This part holds the hydraulic motor that drives the crusher's rotor by belt. It stands on a sliding foot, with which the belt is tensioned. Datum is the motor's axis, at its mounting face.

- **Motor:** flange 236 square and 25 thick, pilot 200, four M20 x 50 screws on a circle of 250. The shaft points through the part.
- **Foot:** 25 thick, underside 300 below the axis. Its edge lies in the plane of the mounting face, from 120 on the rotor's side to 184 on the other.
- **Tension screw:** pushes away from the rotor, 230 below the axis. Its fixed lug stands 173 toward the rotor, with its top 202 below the axis. The motor must be able to move 48 toward it.
- **Belt guard:** back sheet 32 behind the mounting face.

The belt pulls 14 kN toward the rotor, 146 beyond the mounting face. Outdoor use, 40 a year.

I cut this from 30 plate in S355, then bore the 200 pilot and tap four M20 holes. The screws enter 25, so they don't come out at the back. Thicker plate won't fit: 30 leaves 2 to the belt guard.

The plate stands against the foot's edge and is welded there. At the motor's axis it is 291 wide. Toward the foot one side spreads to 175 from the axis.

On the rotor's side the lower edge is set back to 120. After 48 of travel it is still 5 short of the lug. At 140, the width higher up, it would strike it. The plate only widens from 180 below the axis, above the lug's top. The set-back edge is upright, so the tension screw meets it squarely.

The belt pulls 131 beside the plate's middle and twists it: 3 × 14,000 × 131 / (285 × 30²) = 21 MPa.

The model, in FreeCAD:

```python
"""Motor plate."""

import math
import FreeCAD as App
import Part
from FreeCAD import Vector


def polar(radius, angle, centre=(0, 0)):
    return (centre[0] + radius * math.cos(math.radians(angle)), centre[1] + radius * math.sin(math.radians(angle)))


def circle_of(diameter, count, start=0, centre=(0, 0)):
    return [polar(diameter / 2, start + 360 * k / count, centre) for k in range(count)]


M20 = 20
ROTOR_MOTOR_BOLTS = circle_of(250, 4, 45)
MOTOR_PLATE_OUTLINE = [(-175, -300), (120, -300), (120, -180), (140, -140), (140, 140, 50), (-140, 140, 50)]
MOTOR_PLATE_BORE, MOTOR_PLATE_T = 200, 30


def outline(corners):
    """A polygon; a corner (u, v, radius) is rounded."""
    edges, stops = [], []
    for before, corner, after in zip(corners[-1:] + corners[:-1], corners, corners[1:] + corners[:1]):
        here = Vector(corner[0], 0, corner[1])
        if len(corner) > 2 and corner[2]:
            back = (Vector(before[0], 0, before[1]) - here).normalize()
            on = (Vector(after[0], 0, after[1]) - here).normalize()
            half = math.acos(back.dot(on)) / 2
            reach = corner[2] / math.tan(half)
            middle = here + (back + on).normalize() * (corner[2] * (1 / math.sin(half) - 1))
            stops.append((here + back * reach, middle, here + on * reach))
        else:
            stops.append((here,))
    for stop, following in zip(stops, stops[1:] + stops[:1]):
        if len(stop) == 3:
            edges.append(Part.Arc(*stop).toShape())
        if (following[0] - stop[-1]).Length > 1e-6:
            edges.append(Part.LineSegment(stop[-1], following[0]).toShape())
    return Part.Face(Part.Wire(edges))


def holes(diameter, spots=((0, 0),)):
    return [
        Part.makeCylinder(diameter / 2, MOTOR_PLATE_T + 2, Vector(u, -1, v), Vector(0, 1, 0))
        for u, v in spots
    ]


part = outline(MOTOR_PLATE_OUTLINE).extrude(Vector(0, MOTOR_PLATE_T, 0))
part = part.cut(holes(MOTOR_PLATE_BORE) + holes(M20, ROTOR_MOTOR_BOLTS))

result = part
Part.show(result)
```
